Each sander has two openings in its rear cover through which the carbon brushes are changed, and this part closes one of them; that makes 8,000 a year. Heights count from the motor's axis and lengths from the cover's front edge, where the opening begins. It is 37.6 mm wide there, narrows to 30 mm and ends at 45.5 mm with 4 mm corners. The curved surface around it is 33.6 mm high at the front and 33.1 mm at the back, and the cover's inside starts at 31.1 mm. At the front the motor housing's end face closes the opening, and a collar on it, 31.0 mm high, reaches 4.3 mm in under the door. The brush's brass cap, at mains voltage, has its top at 29.2 mm high, 12.5 mm along, and must not work loose. A post with a pilot hole for a 2.9 mm screw ends at 28.4 mm high, 38.5 mm along. Users open it with a screwdriver on site.

This is a cover over a live part that the user handles, so it must insulate and resist flame: PA6-GF30 V0, injection moulded, with a parting line that follows the curve.

The outside continues the surface around it, and the wall is about 2.5 mm thick. The outline leaves 0.25 mm to the opening at the sides and the rear.

Two ribs on the underside, 1.6 mm thick and 5 mm apart, reach down to the brush cap and keep it seated. One screw holds the door. Its boss, 9.5 mm across, stands on the post, and the head sinks into a 6.6 mm recess with 2 mm of plastic under it. With the screw alone, a door whose screw is loose could lift at the front edge, and a live cap, 10.5 mm long, begins 7.25 mm behind that edge. So the edge has a tongue 10 mm wide, 1.2 mm thick and 1.5 mm long, level with the underside. The motor housing's designer is asked for a slot for it in the end face at each of the two openings, just above the collar, 10.4 mm wide, 1.5 mm high and 1.8 mm deep. Tongue and slot follow the curve. That leaves 1.1 mm of housing above the slot, and the front edge can lift by only 0.2 mm. The door goes in front edge first, from 1.5 mm behind its place. The opening is 0.14 mm narrower there on each side, so a gap of 0.15 mm round the outline would let the door jam.

Three grooves, 4 mm wide and 0.5 mm deep, cross the outside.

CAD program (OpenSCAD, mm):

```openscad
// Brush door. z counts from the motor's axis; the cover's front edge lies at x = 163.5.

$fn = 96;

BARREL = [32, 34, 10, 12, 20.5];
COVER_X = 163.5;
END_X = 285;
BRUSH_X = 176;
BRUSH_TOP = 29.2;
DOOR_SCREW_X = 202;
DOOR_SEAT_Z = 28.4;
eps = 0.01;

function arc(x, y, r, from, to, n = 48) =
    [for (i = [0 : n - 1]) let (t = from + (to - from) * i / n) [x + r * cos(t), y + r * sin(t)]];

// The body's cross-section: four round corners joined by crowned sides.
module section(shape, inset = 0) {
    w = shape[0];
    h = shape[1];
    y = shape[2];
    z = shape[3];
    r = shape[4];
    flank = (z * z / (w - y - r) + w - y + r) / 2;
    top = (y * y / (h - z - r) + h - z + r) / 2;
    a = asin(z / (flank - r));
    b = acos(y / (top - r));
    polygon(concat(
        arc(w - flank, 0, flank - inset, -a, a),
        arc(y, z, r - inset, a, b),
        arc(0, h - top, top - inset, b, 180 - b),
        arc(-y, z, r - inset, 180 - b, 180 - a),
        arc(flank - w, 0, flank - inset, 180 - a, 180 + a),
        arc(-y, -z, r - inset, 180 + a, 180 + b),
        arc(0, top - h, top - inset, 180 + b, 360 - b),
        arc(y, -z, r - inset, 360 - b, 360 - a)
    ));
}

module slice(x, inset) {
    translate([x, 0, 0])
        rotate([90, 0, 90])
            linear_extrude(eps)
                section(BARREL, inset);
}

// A taper between two insets.
module cover_cone(front, back) {
    hull() {
        slice(COVER_X, front);
        slice(END_X + 7, back);
    }
}

module cover_skin(inset = 0) {
    cover_cone(0.8 + inset, 2.1 + inset);
}

module cover_room() {
    cover_cone(2.9, 4.3);
}

module door_plan(inset = 0) {
    hull()
        for (s = [-1, 1]) {
            translate([COVER_X - 8, s * 15.5]) circle(4 - inset);
            translate([205, s * 11]) circle(4 - inset);
        }
}

// A round boss or pin pointing down, of diameter d at its root.
module peg(at, d, length, draft = 0) {
    translate(at)
        mirror([0, 0, 1])
            cylinder(h = length, r1 = d / 2, r2 = d / 2 - length * tan(draft));
}

// A rectangular rib pointing down, narrowing by the draft angle.
module rib(at, size, length, draft) {
    d = 2 * length * tan(draft);
    translate(at)
        mirror([0, 0, 1])
            linear_extrude(length, scale = [1 - d / size[0], 1 - d / size[1]])
                square(size, center = true);
}

module grip_groove(x) {
    difference() {
        translate([x, 0, 25])
            linear_extrude(10)
                offset(r = 1)
                    square([2, 22], center = true);
        cover_skin(0.1);
    }
}

// Hooks the front edge into a slot in the motor housing's end face.
module tongue() {
    translate([COVER_X - 1.5, 0, 0])
        rotate([90, 0, 90])
            linear_extrude(2.5)  // 1 mm of it lies inside the door
                intersection() {
                    difference() {
                        section(BARREL, 1.7);
                        section(BARREL, 2.9);
                    }
                    translate([-5, 25]) square([10, 10]);
                }
}

module door() {
    difference() {
        union() {
            difference() {
                intersection() {
                    cover_skin(-0.4);
                    translate([0, 0, 20]) linear_extrude(20) door_plan(0.25);
                }
                translate([-eps, 0, 0]) cover_room();
                for (x = [171, 181, 191]) grip_groove(x);
            }
            // bear on the brush cap
            for (x = [BRUSH_X - 2.5, BRUSH_X + 2.5])
                rib([x, 0, 31.5], [1.6, 7], 31.5 - BRUSH_TOP, 1);
            peg([DOOR_SCREW_X, 0, 31.5], 9.5, 31.5 - DOOR_SEAT_Z, 2);
            tongue();
        }
        peg([DOOR_SCREW_X, 0, 34], 6.6, 32 - DOOR_SEAT_Z, 2);
        peg([DOOR_SCREW_X, 0, 34], 3.4, 8);
    }
}

door();
```
